Closes the outer end of a small hydraulic cylinder that stands out sideways from a forestry head and works at 200 bar.

From the barrel's end face:

- The barrel is 50 mm outside and 40 inside. Its last 9 mm are a plain nose of 46 mm; behind that is an M50 x 1.5 thread.
- The piston stops against this part with a boss of 14 mm on the axis. Oil must still get in behind it.
- A G1/4 elbow enters from the side and has to point upward on every cylinder, wherever the thread starts.
- A 5 mm guard plate is held by one M8 bolt on the axis.
- Fitters must be able to take it off for new seals.

Two per head, so 300 a year.

The elbow's direction decides the sealing. The cap is screwed home, then turned back until the port is on top, so it cannot seal on a clamped face. An O-ring of 46 x 2 in a groove grips the barrel's nose instead and stays on it after one turn back. The nose has 0.1 mm of play in the cap, and an O-ring of this size is good for only about 100 bar without a back-up ring, half of what it has to hold. So the groove is 4.2 mm wide, from 19.3 to 23.5 mm from the cap's open rim, and also takes a scarf-cut PTFE back-up ring of 46 x 49.2 x 1.4 on the thread's side of the O-ring. An M6 set screw through the rim locks the cap.

Oil pushes with 20 MPa on 46 mm, 33 kN. Turned from 60 mm S355, the cap has its thinnest ring at the thread's relief, 785 mm², so 42 MPa.

The end is 22.5 mm thick. That leaves room for a G1/4 port from the side and a blind M8 hole for the guard. A 5 mm passage, 14 mm off the axis, joins port and bore outside the piston's boss. The port has a milled flat seat for the elbow, and two 6 mm holes in the end take a pin spanner.

The model, in build123d:

```python
"""Arm cylinder cap. z runs outward from its open rim; screwed home, the barrel's end face lies at z = 26.5. The port is on +y, which is up on the head."""

import math
from collections import namedtuple
from build123d import *

UP = (0, 0, 1)
DOWN = (0, 0, -1)
LEFT = (-1, 0, 0)
BACK = (0, -1, 0)
PITCH = {6: 1, 8: 1.25, 10: 1.5, 12: 1.75, 14: 1.5, 16: 2, 20: 2.5, 30: 2}  # M14 and M30 are fine threads
G18, G14, G38, G12, UNF78 = 9.73, 13.16, 16.66, 20.96, 22.23  # ISO 228 pipe threads G1/8, G1/4, G3/8, G1/2; 7/8-14 UNF
PITCH |= {G18: 0.907, G14: 1.337, G38: 1.337, G12: 1.814, UNF78: 1.814}
TAP_DRILL = {6: 5, 8: 6.8, 10: 8.5, 12: 10.2, 14: 12.5, 16: 14, 20: 17.5, 30: 28, G18: 8.8, G14: 11.8, G38: 15.25, G12: 19, UNF78: 20.5}
DRILL_POINT = 0.3  # height of a 118 degree point, by diameter
Bore = namedtuple("Bore", "at along d depth end tap thread ream sink cone", defaults=("through", 0, 0, False, 0, 90))
Round = namedtuple("Round", "outside inside grooves recesses threads", defaults=((), (), (), ()))
Thread = namedtuple("Thread", "male d pitch start end")


def tapped(at, along, size, thread, blind=True):
    """A tapped hole; a blind one is drilled three pitches deeper than its thread."""
    return Bore(at, along, TAP_DRILL[size], thread + math.ceil(3 * PITCH[size]) * blind, "point" if blind else "through", size, thread)


def spanner_holes(radius, z, along, d, depth):
    """Two holes in a face, for a pin spanner."""
    return [Bore((x, 0, z), along, d, depth, "point") for x in (-radius, radius)]


def stepped(start, *steps, edge=1.0, hollow=False):
    """(diameter, z) corners of a stepped shaft or bore from (diameter, end) steps, with every standing edge chamfered."""
    way, corners = (1 if hollow else -1), []
    for k, (d, end) in enumerate(steps):
        stands = [d and (not 0 <= j < len(steps) or (steps[j][0] - d) * way > 2 * edge) for j in (k - 1, k + 1)]
        corners += [(d + 2 * way * edge, start), (d, start + edge)] if stands[0] else [(d, start)]
        corners += [(d, end - edge), (d + 2 * way * edge, end)] if stands[1] else [(d, end)]
        start = end
    return corners


def heading(a, b):
    return math.degrees(math.atan2(b[1] - a[1], b[0] - a[0]))


CAP_D, CAP_THREAD, CAP_RELIEF, CAP_FLOOR = 60, 14, 17.5, 26.5
SEAL_NOSE_D = 46
CAP_O_RING = (49.2, 19.3, 23.5)  # an O-ring 46 x 2, with a back-up ring 1.4 thick on the thread's side
BARREL_D = 50
CAP_L, CAP_PORT_Z, CAP_PORT, CAP_LOCK_Z = CAP_FLOOR + 22.5, CAP_FLOOR + 11, CAP_D / 2 - 2.5, 7
CAP_MOUTH = [(BARREL_D, CAP_RELIEF), (SEAL_NOSE_D + 0.1, CAP_FLOOR)]
CAP_SCREW = dict(recesses=[(BARREL_D + 1, CAP_THREAD, CAP_RELIEF), CAP_O_RING], threads=[Thread(False, BARREL_D, 1.5, 0, CAP_THREAD)])
ARM_CAP = Round(stepped(0, (CAP_D, CAP_L)), stepped(0, *CAP_MOUTH, (0, CAP_L), edge=0.5, hollow=True), **CAP_SCREW)
ARM_CAP_HOLES = [tapped((0, 0, CAP_L), DOWN, 8, 13), Bore((0, CAP_D / 2, CAP_PORT_Z), BACK, 20, 2.5, "flat"),
                 tapped((0, CAP_PORT, CAP_PORT_Z), BACK, G14, 10)._replace(depth=17, end="flat"), Bore((0, 14, CAP_FLOOR), UP, 5, 9, "point")]
CAP_LOCK_HOLES = [tapped((CAP_D / 2, 0, CAP_LOCK_Z), LEFT, 6, 6, blind=False), *spanner_holes(21, CAP_L, DOWN, 6, 8)]  # turned back until the port is on top, and locked


def outline(corners, slots=()):
    """A flat shape through (x, y) or (x, y, radius) corners, less (from, to, width) slots and holes."""
    points = [Vector(*c[:2]) for c in corners]
    with BuildSketch() as flat:
        with BuildLine():
            ends = []
            for k, (corner, point) in enumerate(zip(corners, points)):
                radius = corner[2] if len(corner) > 2 else 0
                back, on = (points[k - 1] - point).normalized(), (points[(k + 1) % len(points)] - point).normalized()
                leg = radius / math.tan(math.acos(back.dot(on)) / 2) if radius else 0
                ends.append((point + back * leg, point + on * leg))
                if radius:
                    TangentArc(*ends[-1], tangent=-back)
            for before, after in zip(ends, ends[1:] + ends[:1]):
                Line(before[1], after[0])
        make_face()
        for a, b, width in slots:
            with Locations(((a[0] + b[0]) / 2, (a[1] + b[1]) / 2)):
                if a == b:
                    Circle(width / 2, mode=Mode.SUBTRACT)
                else:
                    SlotCenterToCenter(math.dist(a, b), width, rotation=heading(a, b), mode=Mode.SUBTRACT)
    return flat.sketch


def box(x0, x1, y0, y1, radius=0):
    return [(x0, y0, radius), (x1, y0, radius), (x1, y1, radius), (x0, y1, radius)]


def half_section(shape):
    """The section of a round piece on one side of its axis, with its grooves."""
    inside = shape.inside or [(0, shape.outside[0][1]), (0, shape.outside[-1][1])]
    with BuildSketch(Plane.XZ) as section:
        add(outline([(d / 2, z) for d, z in [*shape.outside, *reversed(inside)]]))
        for d, z0, z1 in shape.grooves:
            add(outline(box(d / 2, d, z0, z1)), mode=Mode.SUBTRACT)
        for d, z0, z1 in shape.recesses:
            add(outline(box(0, d / 2, z0, z1)), mode=Mode.SUBTRACT)
    return section.sketch


def side_view(corners):
    """A half section from (diameter, z) corners."""
    return Plane.XZ * outline([(d / 2, z) for d, z in corners])


def sink_depth(bore):
    return (bore.sink - bore.d) / 2 / math.tan(math.radians(bore.cone / 2))


def drill(holes):
    """Cuts the holes into the part that is being built."""
    for bore in holes:
        over = 2 * (bore.end == "through")
        wall_line = [(bore.sink, 0), (bore.d, sink_depth(bore))] if bore.sink else [(bore.tap or bore.d, 0)]
        if bore.tap and not over:
            wall_line += [(bore.tap, bore.thread), (bore.d, bore.thread)]
        wall_line += [(wall_line[-1][0], bore.depth + over * (not bore.tap)), (0, bore.depth + over * (not bore.tap) + DRILL_POINT * bore.d * (bore.end == "point"))]
        place = Plane(bore.at, z_dir=bore.along)
        revolve(place * side_view([(0, 0), *wall_line]), Axis(bore.at, bore.along), mode=Mode.SUBTRACT)


shape = ARM_CAP
holes = ARM_CAP_HOLES + CAP_LOCK_HOLES

with BuildPart() as piece:
    revolve(half_section(shape), Axis.Z)
    drill(holes)

result = piece.part
```
